When the dust bin of a robot vacuum is dropped into its well, its inlet has to seal against the well's front wall. Design the seal; it stays on the bin.

The inlet is 60 × 15 mm with 3 mm corners. The gap between bin and well is 1.4 mm when the bin is home. Both faces lean by 0.5°, so the gap is only 0.09 mm wider for each 10 mm that the bin is lifted. The well's wall reaches 47 mm above the inlet's lower edge. The opening in the well has the same size. It is lined with a soft silicone rim, about 2 mm wide, that lies up to 0.2 mm behind the wall's face.

Suction is up to 10 kPa, with fine dust in the air. Owners lift the bin out by hand every week or so, and it must drop back under little more than its own weight, which is about 1 N. One per robot, 200,000 a year.

The seal must be soft enough for a light bin to close it, so it is foam, cut from sheet on a steel-rule die. An adhesive back holds it to the bin.

Sheet of 2 mm is squeezed to 1.4 against the wall, or by 30%. Over the silicone rim, up to 0.2 mm deeper, it is still squeezed by at least 20%.

The frame is 4 mm wide all round. Its inner half lies on the rim and its outer half on the solid wall, so it also covers the joint between the two, where air could slip past. The hole matches the inlet, 60 × 15 mm, so no edge stands in the air's way to catch hair. The outside measures 68 × 23 mm, with 7 mm corners that keep the width even.

Bare foam would drag too much. The frame enters the well 51 mm above its seat, where the gap is already down to 1.84 mm, so the foam rubs all the way. Even a very soft foam, 3 kPa at 30%, presses its 630 mm² on the wall with 1.9 N; at a friction of about 0.8 that drags with 1.5 N, more than the bin weighs. So the sheet is semi-closed-cell EPDM foam of at most 3 kPa at 30%, faced on the well's side with 0.05 mm polyethylene film, which is counted in the 2 mm. Polyurethane foam as soft as that has open cells, and squeezed by only 30% it would let air through the frame. At a friction of about 0.3 the drag falls to 0.6 N. The seal on the bin's far side rubs too. It has to push back just as hard, so its designer is asked for the same faced sheet. The two then drag with at least 2 × 1.9 × 0.3 = 1.1 N, slightly more than the bin weighs, so the drop still has to be tried with a whole bin, and so has the leak at 10 kPa.

CAD program (CadQuery, mm):

```python
"""Inlet gasket."""

import cadquery as cq

THROAT_W = 60
INLET_LOW = 33
INLET_TOP = 48
THICK_FOAM = 2  # soft EPDM, at most 3 kPa at 30%, with a 0.05 polyethylene film on top, toward the well


def inlet_pad(grow=0):
    return (
        cq.Workplane("XY", origin=(0, (INLET_LOW + INLET_TOP) / 2, 0))
        .rect(THROAT_W + 2 * grow, INLET_TOP - INLET_LOW + 2 * grow)
        .extrude(THICK_FOAM)
        .edges("|Z")
        .fillet(3 + grow)
    )


gasket = inlet_pad(4).cut(inlet_pad())

result = gasket
```
